We need the link between an exoskeleton's ankle joint and its foot. Datum: the ankle's flexion axis, x forward, z up.

- Two side plates, 19 mm apart, clasp the piece. Their M5 clearance holes are at (x, z) −18, −36; 18, −36 and 0, −54, with a 4 mm dowel hole at 0, −40.
- The shank's round eye, radius 26.5, turns between the plates about the datum.
- Below, a yoke tilts 20° each way on a fore-and-aft 8 mm pin at z −72, in flanged bushes 10 mm outside and 10 long, flange 1 mm. The yoke's cheeks are at x ±21.1, its floor 11 mm under the pin's axis.
- Leaf springs stand on the yoke at x −46, one stack each side, 19 mm apart, with tips at z −25.5. Tilting must bend them.

It passes 180 N·m about the datum and 1.3 kN downwards. Four a year, used outdoors.

One 19 mm thick profile does four jobs. The top is hollowed to radius 27.7, which clears the eye by 1.2 mm. Below that are three M5 threads and the dowel hole for the plates.

The lug at the bottom is 40 mm long, so the bushes' flanges just fit between the yoke's cheeks. Its 10 mm bore leaves 4.5 mm of wall. With the bushes' middles 30 mm apart, 180 N·m puts 6 kN on each, up on one and down on the other. Half of the 1.3 kN adds to one of them, which makes 6.65 kN, or 67 MPa on the bore. 6061-T6, which yields at about 275 MPa, would bear that; 7075-T6, at about 500 MPa, leaves more in hand for the thin walls and the threads.

The lug's underside has a 20° bevel on each side, in a plane 11 mm from the pin's axis. At full tilt a bevel lies flat on the yoke's floor, so the stop is a face and needs no extra piece.

A tail 9 mm high reaches back to x −57, between the spring stacks, and presses on their tips.

The profile is milled from plate on both sides. Bevels and bore are then cut from the front.

CAD program (CadQuery, mm):

```python
"""Ankle block."""

import math
import cadquery as cq

ANKLE_DROP = 72  # flexion axis to abduction axis
ABDUCTION_LIMIT = 20
GAP = 19
EYE_R = 26.5
PLATE_SCREWS, PLATE_DOWELS = [(-18, -36), (0, -54), (18, -36)], {(0, -40): 4}  # a dowel's place and diameter
YOKE_FLOOR = -11
BLOCK_HALF = 20
MOUTH = 0.6  # a hole's mouth is wider than the hole by this


def turn2(point, angle):
    c, s = math.cos(math.radians(angle)), math.sin(math.radians(angle))
    return point[0] * c - point[1] * s, point[0] * s + point[1] * c


def make_ankle_block():
    """Between the ankle plates; its lug carries the abduction pin, and its tail bends the leaves. The lug's bevels meet the yoke's floor at the ends of the range."""
    axis = -ANKLE_DROP
    bevel = [(y, axis + z) for y, z in (turn2((along, YOKE_FLOOR), ABDUCTION_LIMIT) for along in (0, 12))]

    # corners in x and z, each with its radius
    corners = [
        (22, -15, 0),
        (-22, -15, 0),
        (-30, -24, 6),
        (-57, -24, 2),
        (-57, -33, 2),
        (-30, -40, 8),
        (-BLOCK_HALF, -52, 6),
        (-BLOCK_HALF, axis - GAP / 2, 0),
        (BLOCK_HALF, axis - GAP / 2, 0),
        (BLOCK_HALF, -50, 6),
        (27, -42, 6),
        (27, -28, 6),
    ]
    block = cq.Workplane("XZ").polyline([(x, z) for x, z, _ in corners]).close().extrude(GAP / 2, both=True)
    for x, z, r in corners:
        if r:
            block = block.edges(cq.selectors.NearestToPointSelector((x, 0, z))).fillet(r)

    block = block.cut(cq.Workplane("XZ").circle(EYE_R + 1.2).extrude(GAP, both=True))

    half = [*bevel, (bevel[1][0], 0)]
    section = half + [(-y, z) for y, z in reversed(half)]
    block = block.intersect(cq.Workplane("YZ").workplane(offset=-60).polyline(section).close().extrude(90))

    # the ZX plane takes its points as (z, x)
    port = cq.Workplane("ZX", origin=(0, GAP / 2, 0))
    block = block.copyWorkplane(port).pushPoints([(z, x) for x, z in PLATE_SCREWS]).cskHole(5, 5 + MOUTH, 90)
    for (x, z), d in PLATE_DOWELS.items():
        block = block.copyWorkplane(port).pushPoints([(z, x)]).cskHole(d, d + MOUTH, 90)

    lug_end = cq.Workplane("YZ", origin=(BLOCK_HALF, 0, axis))
    return block.copyWorkplane(lug_end).pushPoints([(0, 0)]).cskHole(10, 10 + MOUTH, 90)


result = make_ankle_block()
```
